The control electronics of a forestry mower sit on an upright steel wall, inside a welded rim 144 x 100 mm outside and 50.5 mm high, and need a removable cover against spray, dust and knocks. Measured from the rim's centre, the wall has four tapped M4 holes at ±55 mm along the long side and ±70 mm across it; a foam pad of 156 x 108 x 6 mm, glued inside the cover, must be squeezed to 4 mm on the rim. One hundred are needed a year, and the cover must stay tight under engine vibration.

The foam on the rim does the sealing, so the cover only has to press it evenly and take knocks. That allows a plain box of 1.5 mm DC01 sheet, laser-cut, folded and painted, with its corners left open and unwelded.

The roof's inner face must lie 50.5 + 4 = 54.5 mm above the wall, which makes the box 56 mm high. Outside it measures 166 x 116 mm, so the inside is 163 x 113 mm and the pad drops in with 2.5 to 3.5 mm to spare all round.

Only the two long walls turn outward into flanges, 22 mm wide, because all four screws lie on those sides. Their 4.5 mm holes stand 12 mm from the wall, so the screw heads clear the bend. The walls stop short of each other at the corners, so that each can be folded freely.

The part in build123d (millimetres):

```python
"""Controller cover."""

import math
from build123d import *

CLEAR = {3: 3.4, 4: 4.5, 5: 5.5, 6: 6.6, 8: 9, 10: 11, 12: 13.5, 16: 17.5}
BOX_SIZE = (166, 116, 56)
BOX_T = 1.5
BOX_SCREWS = [(u, v) for u in (-55, 55) for v in (-70, 70)]
HANG = (Align.CENTER, Align.CENTER, Align.MAX)


def upward_face(edges):
    face = Face(Wire(edges))
    return face if face.normal_at().Z > 0 else Face(Wire([edge.reversed() for edge in edges[::-1]]))


def outline(*corners, r=0):
    """A polygon of (u, v) or (u, v, radius) corners; r rounds those that name no radius."""
    spots = [Vector(c[0], c[1]) for c in corners]
    edges, runs = [], []
    for k, here in enumerate(spots):
        radius = corners[k][2] if len(corners[k]) > 2 else r
        back, on = (spots[k - 1] - here).normalized(), (spots[(k + 1) % len(spots)] - here).normalized()
        half = math.radians(back.get_angle(on)) / 2
        reach = radius / math.tan(half)
        runs.append((here + back * reach, here + (back + on).normalized() * (radius / math.sin(half) - radius),
                     here + on * reach) if radius else (here,))
    for run, following in zip(runs, runs[1:] + runs[:1]):
        if len(run) == 3:
            edges.append(Edge.make_three_point_arc(*run))
        if (following[0] - run[-1]).length > 1e-6:
            edges.append(Edge.make_line(run[-1], following[0]))
    return upward_face(edges)


def folded(line, t, r):
    """The section of a folded sheet: line is one of its faces, the metal lies to the left, and r is the inside radius."""
    spots = [Vector(*p) for p in line]
    ways = [(b - a).normalized() for a, b in zip(spots, spots[1:])]
    lefts = [Vector(-w.Y, w.X) for w in ways]
    near, far = [(*line[0], 0)], [(*tuple(spots[0] + lefts[0] * t)[:2], 0)]
    for k in range(1, len(line) - 1):
        turns_left = ways[k - 1].cross(ways[k]).Z > 0
        mitre = (lefts[k - 1] + lefts[k]) * (t / (1 + lefts[k - 1].dot(lefts[k])))
        near.append((*line[k], r + t * turns_left))
        far.append((*tuple(spots[k] + mitre)[:2], r + t * (not turns_left)))
    return outline(*near, (*line[-1], 0), (*tuple(spots[-1] + lefts[-1] * t)[:2], 0), *far[::-1])


def drill(plane, points, d, depth):
    """Holes into the face that plane lies on."""
    with Locations(*[plane * Pos(*p) for p in points]):
        Cylinder(d / 2, depth, align=HANG, mode=Mode.SUBTRACT)


(u, v), depth, r = (BOX_SIZE[0] / 2, BOX_SIZE[1] / 2), BOX_SIZE[2], 2
bend = BOX_T + r
with BuildPart() as part:
    extrude(Plane.YZ * folded([(v + 22, BOX_T), (v, BOX_T), (v, depth), (-v, depth), (-v, BOX_T), (-v - 22, BOX_T)], BOX_T, r),
            u - bend - 1.5, both=True)
    extrude(Plane.XZ * folded([(u, 0), (u, depth), (-u, depth), (-u, 0)], BOX_T, r), v - bend - 1.5, both=True)
    drill(Plane.XY.offset(BOX_T), BOX_SCREWS, CLEAR[4], BOX_T)

result = part.part
```
